This is the top plate of a robot's cabinet, 590 x 830 mm with R100 corners, flush with the skin. From its centre, with x across and y to the back: a Ø170 pedestal tube stands on the middle and brings 1.15 kN m of tipping. Beams 60 mm wide lie below at x ±90 and y ±335. A Ø100 circuit board must pass the middle. A cable with a Ø27 plug rises at (0, 140), a Ø8 hose at (30, 195), console cables at (±170, -220), and warm air leaves at (0, -210) through an 80 mm filter. Skin flanges with M5 nuts lie under (0 and ±150, ±393) and (±272, ±180). The hood's M5 screws come at x ±259, y 0 and ±275, the console's M6 at x ±120, y -352 and -374. Fifty a year.

The plate spreads the pedestal's load into the beams and gives everything on top its threads. S235, 8 mm thick, does both: it welds to tube and beams, and M5 and M6 threads get more than one diameter without nuts that nobody could reach.

At peak the pedestal's wall presses with 1.15 kN m / (π x 81²) = 56 N per mm. The wall crosses the two long beams, and the plate spans only 120 mm between them.

Outline and openings are laser-cut: Ø120 for the board, Ø32 for the plug, Ø40 twice for the console, Ø14 for the hose and Ø80 for the air. The ten skin screws are countersunk from above and end 0.4 mm under the face, so hood and console lie flat. The blank is too large to tumble, so its cut edges are broken 0.5 mm by hand.

CAD program (FreeCAD, mm):

```python
"""Deck."""

import FreeCAD as App
import Part
from FreeCAD import Vector

CLEARANCE = {3: 3.4, 4: 4.5, 5: 5.5, 6: 6.6, 8: 9, 10: 11, 12: 13.5, 16: 17.5}  # ISO 273 medium
FLAT_HEAD = 2.24  # ISO 10642 head over thread
SUNK = 0.4  # a countersunk head lies this far under the face


def corners(x, y):
    return [(-x, -y), (x, -y), (x, y), (-x, y)]


def tapped(at, thread, depth):
    return at, thread, depth, 0


def countersunk(at, thread, depth):
    return at, CLEARANCE[thread], depth, FLAT_HEAD * thread + 2 * SUNK


def drills(bores):
    """What the drills, taps and countersinks of a list of holes take away."""
    cutters = []
    for at, d, depth, sink in bores:
        r = d / 2
        mouth = [(sink / 2 + 1, 1), (r, r - sink / 2)] if sink else [(r, 1)]
        points = [(0, 1), *mouth, (r, -depth - 1), (0, -depth - 1), (0, 1)]
        outline = Part.Face(Part.makePolygon([Vector(x, 0, z) for x, z in points]))
        cutter = outline.revolve(Vector(0, 0, 0), Vector(0, 0, 1), 360)
        cutters.append(cutter.translated(Vector(*at)))
    return cutters


CABINET, CORNER_R = (590, 830), 100
DECK_T = 8
ARM_PLATE_HOLE = 120
DECK_SCREW_DEPTH = 22
SKIN_SCREW_X = (-150, 0, 150)
HEADER_SCREW = (272, 180)
HOOD_SCREW_X, HOOD_SCREW_Y, CONSOLE_SCREWS = 259, (-275, 0, 275), (120, (-352, -374))
OUTLET, OUTLET_AT = 80, (0, -210)
ARM_CABLE_WAY = 32
SMALL_WAY = 14
DECK_WAYS = ((0, 140, ARM_CABLE_WAY), (170, -220, 40), (30, 195, SMALL_WAY), (-170, -220, 40))  # for the arm's cable, the console's cables and the vacuum hose


def deck_panel():
    width, length = CABINET
    panel = Part.makeBox(width, length, DECK_T, Vector(-width / 2, -length / 2, 0))
    panel = panel.makeFillet(CORNER_R, [e for e in panel.Edges if abs(e.Length - DECK_T) < 1e-6])
    holes = [(0, 0, ARM_PLATE_HOLE), *DECK_WAYS, (*OUTLET_AT, OUTLET)]  # the board of J1 comes out through the middle
    return panel.cut([Part.makeCylinder(d / 2, DECK_T + 2, Vector(x, y, -1)) for x, y, d in holes])


def deck_screws():
    return [(x, end * (CABINET[1] / 2 - DECK_SCREW_DEPTH)) for end in (-1, 1) for x in SKIN_SCREW_X] + corners(*HEADER_SCREW)


def hood_screws():
    return [(side * HOOD_SCREW_X, y) for side in (-1, 1) for y in HOOD_SCREW_Y]


def console_screws():
    return [(side * CONSOLE_SCREWS[0], y) for side in (-1, 1) for y in CONSOLE_SCREWS[1]]


def deck_holes():
    return [*(countersunk((x, y, DECK_T), 5, DECK_T) for x, y in deck_screws()),
            *(tapped((x, y, DECK_T), 5, DECK_T) for x, y in hood_screws()),
            *(tapped((x, y, DECK_T), 6, DECK_T) for x, y in console_screws())]


def make_deck():
    return deck_panel().cut(drills(deck_holes()))


result = make_deck()
Part.show(result)
```
